Heel strike in our prosthetic foot needs a cushion: 1,200 N once a stride should sink the heel by 8 to 12 mm, and the cushion must come back before the next step.

Take the foot bolt's axis at the ankle face as datum.
- Above is the keel's underside, a plane 31.6 mm down at the bolt that climbs 19° toward the heel. The keel ends 38 mm behind the bolt; from there the foot's foam carries the same plane on.
- Below is the sole, bonded on: 58 mm down at 54 mm ahead, 51 mm down at 49 mm behind.
- Around it is the foot's firmer foam, 65 Shore A, which is 62 mm wide at the heel and ends 62 mm behind. It must stay closed round the cushion, at least 6 mm thick.
- The bolt is reached from below, with spring washers of 23 mm diameter on it.

Damp and sweat are normal. Yearly need: 60.

The keel and the sole already leave a wedge-shaped gap, and a block of soft foam in it is spring and damper in one. I choose polyurethane foam of 50 Shore A, at 0.4 g/cm³, clearly softer than the foot round it. My estimate is 10 mm of sink under 1,200 N, still to be tested.

The wedge is 46 mm wide and runs from 54 mm ahead of the bolt to 49 mm behind. It is about 8 mm thick at the front and 36 mm at the rear, where the heel lands. That width leaves about 8 mm of firm foam on each side. The rear is rounded to 22 mm to follow the heel.

It is foamed in a simple mould that parts along its lower edge. The sides taper 2°, so it draws out and slides into the foot. A 25 mm hole passes the bolt with its 23 mm washers.

The part in CadQuery (millimetres):

```python
"""Heel wedge. The z axis is the foot bolt's, upward, with the ankle face at z = 80; the toes point toward -y."""

import math
import cadquery as cq

ankle_z = 80
sole_seam = [(-188, 22), (-150, 19.5), (-110, 19), (-75, 20), (-48, 23), (-20, 27), (25, 28), (62, 29)]  # y, z
keel_base_z = 22
keel_rise_y, keel_rise = -72, 19  # where the keel's underside starts to climb toward the heel, and its angle
keel_ramp_l, keel_ramp_h = 2.5, 2.5  # it starts steeply, so that the foam under it is thick enough to fill
strip_t = 6
wedge_w, wedge_front_y, wedge_rear_y, wedge_corner = 46, -54, 49, 6
foam_draft = 2
access_d = 25


def fair(rows):
    """The batten curve (natural cubic spline) through rows of sizes; the first column gives the knots."""
    knots = [row[0] for row in rows]
    gaps = [b - a for a, b in zip(knots, knots[1:])]
    bend = [[0.0] * len(rows[0]) for _ in rows]
    for _ in range(30):
        for k, (g, h) in enumerate(zip(gaps, gaps[1:]), 1):
            around = zip(rows[k - 1], rows[k], rows[k + 1], bend[k - 1], bend[k + 1])
            bend[k] = [(6 * ((c - b) / h - (b - a) / g) - g * p - h * q) / (2 * (g + h)) for a, b, c, p, q in around]

    def row_at(t):
        k = min(max(sum(knot <= t for knot in knots) - 1, 0), len(gaps) - 1)
        v = (t - knots[k]) / gaps[k]
        u = 1 - v
        ends = zip(rows[k], rows[k + 1], bend[k], bend[k + 1])
        return [u * a + v * b + ((u**3 - u) * p + (v**3 - v) * q) * gaps[k] ** 2 / 6 for a, b, p, q in ends]

    return row_at


def steps(start, end, count):
    return [start + (end - start) * k / count for k in range(count + 1)]


seam_at = fair(sole_seam)


def keel_underside(y):
    """The height of the keel's sloping underside."""
    return keel_base_z + keel_ramp_h + (y - keel_rise_y - keel_ramp_l) * math.tan(math.radians(keel_rise))


def wedge_room():
    """The drafted room of the heel wedge, from under the sole's seam up to the ankle."""
    base_z = keel_base_z - strip_t
    outline = (
        cq.Sketch()
        .push([(0, (wedge_front_y + wedge_rear_y) / 2)])
        .rect(wedge_w, wedge_rear_y - wedge_front_y)
        .reset()
        .vertices("<Y")
        .fillet(wedge_corner)
        .reset()
        .vertices(">Y")
        .fillet(wedge_w / 2 - 1)
        .reset()
    )
    return cq.Workplane("XY", origin=(0, 0, base_z)).placeSketch(outline).extrude(ankle_z - base_z, taper=foam_draft)


# side view of the wedge, between the sole's seam and the keel's underside
seam = [tuple(seam_at(y)) for y in steps(wedge_front_y, wedge_rear_y, 20)]
side_view = (
    cq.Workplane("YZ")
    .moveTo(*seam[0])
    .spline(seam[1:], includeCurrent=True)
    .lineTo(wedge_rear_y, keel_underside(wedge_rear_y))
    .lineTo(wedge_front_y, keel_underside(wedge_front_y))
    .close()
    .extrude(wedge_w, both=True)
)
access = cq.Workplane("XY").circle(access_d / 2).extrude(ankle_z)

result = wedge_room().intersect(side_view).cut(access)
```
